Inside a robot's wrist, a short shaft takes the drive from a mitre gear to the reducer that turns the tool. All positions count from the point where the gears' axes cross. The gear's hub has a 24 mm bore and reaches from 21 to 41 mm; behind it runs an oil seal for 35 mm, at 43 to 50. A 6006 ball bearing follows at 51 to 64 and a 6206 at 87 to 103, both of 30 mm bore, with a loose spacer between them. The reducer's hub starts at 108 mm; it is splined for 30 mm and then continues as a plain 30 mm bore to 178. The shaft turns at up to 3,000 rpm with 35 N m at most, in oil at the gear's end. We build 300 robots a year, with one in each.

Every diameter steps the right way for assembly: gear from one end, bearings and reducer from the other. The 35 mm seal land, 41 to 51 mm, also makes the shoulder for gear and first bearing, so one collar does three jobs.

I turn it from solid 42CrMo4 bar, 120 mm long. At the smallest section, a 21.2 mm relief behind the gear's splines, 35 N m makes 19 MPa of shear. Nothing has to pass through the shaft, so I leave it solid.

Both hubs sit on involute splines, 13 mm long at the gear and 28 at the reducer. At the reducer, a 40 mm hob runs out in 7.2 mm of the 8 mm relief, without touching the bearing seat. At the gear, the 35 mm land stands 6.85 mm above the splines' root: the same hob would need 15 mm there and cut 7 mm into the land. So the gear's splines are cut on a gear shaper, whose cutter stops in the relief.

The seal land is induction hardened and ground, as a lip would wear a groove in soft steel at 3,000 rpm. The bearing seat is ground in one length for both bearings, a little over 30 mm for a press fit.

The model, in FreeCAD:

```python
"""Flange shaft."""

import FreeCAD as App
import Part
from FreeCAD import Vector

LEAD_IN = 0.5
SLIP = 0.04  # play of a pilot in its seat, off the shaft
O, Z = Vector(0, 0, 0), Vector(0, 0, 1)

SMALL_GEAR_BACK = 33
TIGHT = 0.015  # seats of ball bearings
SPLINE_MODULE = 0.6
SPLINE_TEETH = {24: 38, 30: 48}
SPLINE_TIP = {d: d - SLIP for d in SPLINE_TEETH}
SPLINE_ROOT = {d: d - 4.5 * SPLINE_MODULE for d in SPLINE_TEETH}
GEAR_BEARING = 51
CARTRIDGE_END = 104


def hob_relief(d, start, end):
    """Corners (r, z) of the groove's floor."""
    r = (SPLINE_ROOT[d] - 0.1) / 2
    return [(r, start), (r, end)]


SMALL_HUB_END, HOB_ROOM = 41, 8
SMALL_GEAR_SPLINES = (24, 20, SMALL_GEAR_BACK)
FLANGE_SPLINES = (30, CARTRIDGE_END + HOB_ROOM, 140)


def spline_gaps(d, start, end):
    """The gaps of a splined shaft, the first on +x; the flanks are straight"""
    root, tip = SPLINE_ROOT[d] / 2, d / 2 + 0.05
    flank = [(root, 0.25 * SPLINE_MODULE), (tip, 1.44 * SPLINE_MODULE)]
    corners = [Vector(x, -y, start) for x, y in flank[::-1]] + [Vector(x, y, start) for x, y in flank]
    gap = Part.Face(Part.makePolygon(corners + corners[:1])).extrude(Z * (end - start))
    return [gap.rotated(O, Z, k * 360 / SPLINE_TEETH[d]) for k in range(SPLINE_TEETH[d])]


# half section, (radius, height), with a lead-in on each sharp edge
small, collar, bearing, large = SPLINE_TIP[24] / 2, 35 / 2, (30 + TIGHT) / 2, SPLINE_TIP[30] / 2
section = [
    (0, 20),
    (small - LEAD_IN, 20),
    (small, 20 + LEAD_IN),
    (small, SMALL_GEAR_BACK),
    *hob_relief(24, SMALL_GEAR_BACK, SMALL_HUB_END),
    (collar - LEAD_IN, SMALL_HUB_END),
    (collar, SMALL_HUB_END + LEAD_IN),
    (collar, GEAR_BEARING - LEAD_IN),
    (collar - LEAD_IN, GEAR_BEARING),
    (bearing, GEAR_BEARING),
    (bearing, CARTRIDGE_END),
    *hob_relief(30, CARTRIDGE_END, CARTRIDGE_END + HOB_ROOM),
    (large, CARTRIDGE_END + HOB_ROOM),
    (large, 140 - LEAD_IN),
    (large - LEAD_IN, 140),
    (0, 140),
]
points = [Vector(r, 0, z) for r, z in section]
piece = Part.Face(Part.makePolygon(points + points[:1])).revolve(O, Z, 360)

splines = [SMALL_GEAR_SPLINES, FLANGE_SPLINES]
for d, start, end in splines:
    piece = piece.cut(spline_gaps(d, start, end))

result = piece
Part.show(result)
```
